A small robot arm has a wrist drive that sticks out of the open end of its housing barrel. This part closes that end. 40 are needed a year.

Distances are from the barrel's end face.

- The barrel is 100 mm across, with a seat bore of 84 mm, 12 mm deep.
- Its face has four M3 threads on a 90 mm circle, good for 7.2 mm of screw.
- The drive stands out 17.4 mm. Its leads reach 64 mm across where they pass the face, and must not be touched.
- Drive and barrel move together, so nothing rubs.
- Load: knocks and hands only.
- Dry workshop; a technician removes the part to reach the encoder plug.

The part is a cover that has to centre itself, clear the leads and come off easily. I turn it from 6061 bar in two chuckings, then drill and anodise it. A closed cup needs no tooling this way.

A spigot of 83.8 mm enters the 84 mm seat by 3 mm: loose enough for hand fitting, close enough to line up. The bore is 71 mm, which leaves 3.5 mm all round the leads, and its mouth has a 1.5 mm chamfer so that they meet no sharp edge.

The collar matches the barrel's 100 mm and is 8 mm thick. Its four holes are recessed 3.2 mm, so M3 heads lie below the surface. Behind it the body drops to 78 mm, which clears the screw heads and leaves a 3.5 mm wall. The end is 3 mm thick, and the cap stands 55 mm out of the barrel.

The part in build123d (millimetres):

```python
"""Wrist cap."""

import math
from build123d import *

LOOSE = 0.2  # covers
LEAD = 0.5  # lead-in chamfer
CLEAR = {2.5: 2.9, 3: 3.4, 4: 4.5, 5: 5.5, 6: 6.6, 8: 9}
BARREL_D = 100
CAP_SEAT = 84
CAP_D, CAP_BORE, CAP_COLLAR, CAP_PCD = 78, 71, 8, 90
WRIST_CAP_L = 55
DOWN = (Align.CENTER, Align.CENTER, Align.MAX)


def on_top(z, *points):
    return [Pos(x, y, z) for x, y in points]


def circle(pcd, count, start=0):
    turns = [math.radians(start + 360 * k / count) for k in range(count)]
    return [(pcd / 2 * math.cos(a), pcd / 2 * math.sin(a)) for a in turns]


def drilled(places, d, depth):
    with Locations(*places):
        Cylinder(d / 2, depth, align=DOWN, mode=Mode.SUBTRACT)


def half_section(*points):
    """The half section of a round piece, from corners (diameter, z) or (diameter, z, chamfer)."""
    with BuildSketch(Plane.XZ) as section:
        Polygon(*[(d / 2, z) for d, z, *_ in points], align=None)
        for d, z, *edge in points:
            if edge:
                chamfer(section.vertices().sort_by_distance((d / 2, z, 0))[0], edge[0])
    return section.sketch


CAP_HOLES = circle(CAP_PCD, 4, 45)
length = WRIST_CAP_L

with BuildPart() as cap:
    revolve(half_section((CAP_BORE, -3, 1.5), (CAP_SEAT - LOOSE, -3, LEAD), (CAP_SEAT - LOOSE, 0), (BARREL_D, 0, 0.3), (BARREL_D, CAP_COLLAR, 1), (CAP_D, CAP_COLLAR),
                         (CAP_D, length, 1), (0, length), (0, length - 3), (CAP_BORE, length - 3)), Axis.Z)
    drilled(on_top(CAP_COLLAR, *CAP_HOLES), CLEAR[3], CAP_COLLAR)
    drilled(on_top(CAP_COLLAR, *CAP_HOLES), 7, 3.2)

result = cap.part
```
